We need a sleeve that joins a servomotor to a robot's innermost wrist shaft, and also carries a bearing and two seals. All distances are from the motor's mounting face, in mm.

- Motor shaft: 28 across, from a shoulder at 4 to its end at 50; key 8 wide, 3 proud.
- Driven shaft: 20 across, starts at 52; key 6 wide, 2.5 proud, from 55 to 77.
- Lip seal for a 50 mm track: 8 to 16.
- Ball bearing 45 × 68 × 12: 26 to 38. It supports a gear wheel that turns at another speed.
- Lip seal for a 42 mm track: 40 to 48. Beyond it the wheel's bore is 48.
- A collar on the driven shaft starts at 84.

Torque is 32 N m for good and 60 at peak, at 3,000 rpm, with gear oil between the seals. Make 1,500 a year.

Everything is round and on one axis, so it is turned from C45, which can be induction-hardened where the seals' lips run. Journal, seal tracks and the motor's bore are ground afterwards.

The outside steps down from 50 to 45 to 42, so that bearing and front seal go on from one end. The shoulder for the bearing stands at 25.5, half a millimetre behind its place, to leave the row of wheels some float. Both ends have a cone 5 long, over which a lip slides without being cut.

Inside, a bore of 28.02 runs from 4 to 51 and one of 20 from there to 80, which stays 4 clear of the collar. The wide keyway runs from end to end, so a broach can pass. It therefore cuts through the narrow bore as well, and I put the small keyway opposite; about 3.2 mm of wall remain between the wide one's corners and the front seal's track. At peak the small key presses with 6,000 N on 16 × 2.5 mm, or 150 MPa.

The model, in CadQuery:

```python
"""Coupling. Joins the A6 motor to its shaft. The motor's mounting face lies at z = -360, and the shaft points toward +z."""

import cadquery as cq

LEAD_IN, SEAL_LEAD = 0.8, (1.5, 5)  # a chamfer; the cone over which a seal is pushed, a side and long
PLAY = 0.04
BEARING_TIGHT = 0.012
SMALL_KEY, TUBE_KEY = (6, 6, 22, 3.5), (8, 7, 28, 4)  # DIN 6885 A: width, height, length, depth in the shaft
B61909 = (45, 68, 12)
WRIST_MOTOR_SHAFT = 28
COUPLING_SEAL = (42, 62, 8)
PLATE_SEAL = (50, 72, 8)
STUB_D = 20
A5_WHEEL_X = -334
COUPLING_X = -356


def seal_lead(r, z, side=1):
    """The two corners of the cone on a shaft that ends at z."""
    return [(r, z - side * SEAL_LEAD[1]), (r - SEAL_LEAD[0], z)]


def keyway_reach(key, d):
    return d / 2 + key[1] - key[3] + 0.3


def keyway(key, d, start, end, angle=0):
    return (
        cq.Workplane("XY", origin=(0, 0, start))
        .box(keyway_reach(key, d), key[0], end - start, centered=(False, True, False))
        .rotate((0, 0, 0), (0, 0, 1), angle)
    )


END_FLOAT = 0.5
COUPLING_STEP, COUPLING_END = COUPLING_X + 47, COUPLING_X + 76

r, journal = (WRIST_MOTOR_SHAFT + PLAY / 2) / 2, (B61909[0] + BEARING_TIGHT) / 2
collar, step = A5_WHEEL_X - END_FLOAT, A5_WHEEL_X + B61909[2]
tail, nose = PLATE_SEAL[0] / 2, COUPLING_SEAL[0] / 2

sleeve = (
    cq.Workplane("XZ")
    .polyline([
        (r, COUPLING_X + LEAD_IN),
        (r + LEAD_IN, COUPLING_X),
        *seal_lead(tail, COUPLING_X, -1)[::-1],
        (tail, collar),
        (journal, collar),
        (journal, step - LEAD_IN),
        (journal - LEAD_IN, step),
        (nose, step),
        *seal_lead(nose, COUPLING_END),
        (STUB_D / 2 + LEAD_IN, COUPLING_END),
        (STUB_D / 2, COUPLING_END - LEAD_IN),
        (STUB_D / 2, COUPLING_STEP),
        (r, COUPLING_STEP),
    ])
    .close()
    .revolve(360, (0, 0, 0), (0, 1, 0))
    .cut(keyway(TUBE_KEY, WRIST_MOTOR_SHAFT, COUPLING_X, COUPLING_END, 180))
    .cut(keyway(SMALL_KEY, STUB_D, COUPLING_STEP, COUPLING_END))
)

result = sleeve
```
